- Joins the shaft of a small outrunner motor to its steel magnet ring, and lets cooling air in.
- Heights are above the motor's foot. The shaft's seat is 5.52 mm across; its 7 mm collar supports the bell at 15 mm. The propeller rests on the bell at 18 mm.
- The ring has a 26.4 mm bore and is 28.5 mm outside; its top face is at 14.2 mm.
- Fourteen magnets stand inside the ring, evenly spaced, each 21° wide, from 11.2 to 13.2 mm radius. They end at 12.5 mm height and need spacing while their glue sets.
- The winding reaches 14 mm height within 10 mm radius.
- Loads: 0.19 N m at 30,000 rpm, and the propeller nut's clamping.
- 80,000 a year, outdoors.

The bell must hold the ring concentric with the shaft, so the shaft's bore and the ring's spigot are turned in one chucking. The 5.5 mm bore on a 5.52 mm seat leaves a lasting hoop stress of roughly 190 MPa, taking the hub as a ring 11.5 mm outside. I choose 6061-T6, which doesn't crack under such a stress in damp air. Together with the contact pressure it comes close to yield, near 275 MPa, so the fit mustn't be tighter.

The hub is 3 mm thick, between the shaft's collar and the propeller. From there a shallow crown slopes out to 28.5 mm, flush with the ring. Its underside stays 1 mm above the winding.

Five wide and five narrow windows let air through to the coils; their upper edges are chamfered 0.25 mm.

A 26.44 mm spigot takes the ring with a 0.04 mm press. Its lowest 1.5 mm is cut into a comb with fourteen gaps of 21.4°. Each magnet drops into a gap, with 0.4° of play, so the bell spaces them without a separate jig.

CAD program (CadQuery, mm):

```python
"""Motor bell."""

import math
import cadquery as cq

MOTOR_D = 28.5
SEAT_Z = 18
SEAT_D = 11.5
STATOR_D = 22
STATOR_H = 7
STATOR_Z = 5.5
POLES = 14
AIR_GAP = 0.2
MAGNET_T = 2
MAGNET_ARC = 21
RING_BORE = STATOR_D + 2 * (AIR_GAP + MAGNET_T)
RING_TOP = 14.2
BELL_RIM = 14.7
SPIGOT_BORE, SPIGOT_PRESS, COMB_H, COMB_PLAY = 24.6, 0.04, 1.5, 0.4  # the spigot ends in a comb that spaces the magnets; its play is in degrees
HUB_Z = 15
HUB_BORE = 5.5
WINDOWS, WINDOW_EDGE, LEAD_IN = 5, 0.25, 0.3


def bell_outside():
    """From the propeller's seat down to the rim."""
    return [(SEAT_D / 2, SEAT_Z), (SEAT_D / 2 + 0.3, SEAT_Z - 0.5), (MOTOR_D / 2 - 1.2, BELL_RIM + 0.7), (MOTOR_D / 2, BELL_RIM), (MOTOR_D / 2, RING_TOP)]


MAGNET_TOP = STATOR_Z + STATOR_H


def bell_spigot():
    spigot, end = (RING_BORE + SPIGOT_PRESS) / 2, MAGNET_TOP - COMB_H
    return [(spigot, RING_TOP), (spigot, end + LEAD_IN), (spigot - 0.15, end)]


def bell_inside():
    return [(SPIGOT_BORE / 2, MAGNET_TOP - COMB_H), (SPIGOT_BORE / 2, RING_TOP), (10, HUB_Z), (HUB_BORE / 2 + LEAD_IN, HUB_Z), (HUB_BORE / 2, HUB_Z + LEAD_IN), (HUB_BORE / 2, SEAT_Z)]


def bell_windows():
    """A wide and a narrow window; the bell has five of each."""
    wide = (
        cq.Workplane("XY")
        .polyline([(5.5, 0), (11.2, -4.9), (12.3, 0), (11.2, 4.9)])
        .close()
        .extrude(SEAT_Z)
        .edges("|Z and >X").fillet(8)
        .edges("|Z and <X").fillet(1.8)
        .edges("|Z and (>Y or <Y)").fillet(1.5)
    )
    narrow = (
        cq.Workplane("XY")
        .polyline([(6.5, -1.15), (12.1, -1.55), (12.1, 1.55), (6.5, 1.15)])
        .close()
        .extrude(SEAT_Z)
        .edges("|Z and <X").fillet(1.15)
        .edges("|Z and >X").fillet(1.3)
    )
    return [wide, narrow.rotate((0, 0, 0), (0, 0, 1), 180 / WINDOWS)]


def magnet_notch():
    """The gap between two teeth of the comb, about the x axis."""
    slope = math.tan(math.radians(MAGNET_ARC + COMB_PLAY) / 2)
    corners = [(x, side * slope * x) for x, side in ((9.5, -1), (15.5, -1), (15.5, 1), (9.5, 1))]
    return cq.Workplane("XY").polyline(corners).close().extrude(MAGNET_TOP)


bell = (
    cq.Workplane("XZ")
    .polyline(bell_outside() + bell_spigot() + bell_inside())
    .close()
    .revolve(360, (0, 0, 0), (0, 1, 0))
)

for window in bell_windows():
    for k in range(WINDOWS):
        bell = bell.cut(window.rotate((0, 0, 0), (0, 0, 1), k * 360 / WINDOWS))

crown = max(bell.faces("%CONE").vals(), key=lambda face: (len(face.innerWires()), face.BoundingBox().zmax))
window_edges = [edge for edge in crown.Edges() if edge.geomType() not in ("CIRCLE", "LINE")]
bell = bell.newObject(window_edges).chamfer(WINDOW_EDGE)

notch = magnet_notch()
for k in range(POLES):
    bell = bell.cut(notch.rotate((0, 0, 0), (0, 0, 1), k * 360 / POLES))

result = bell
```
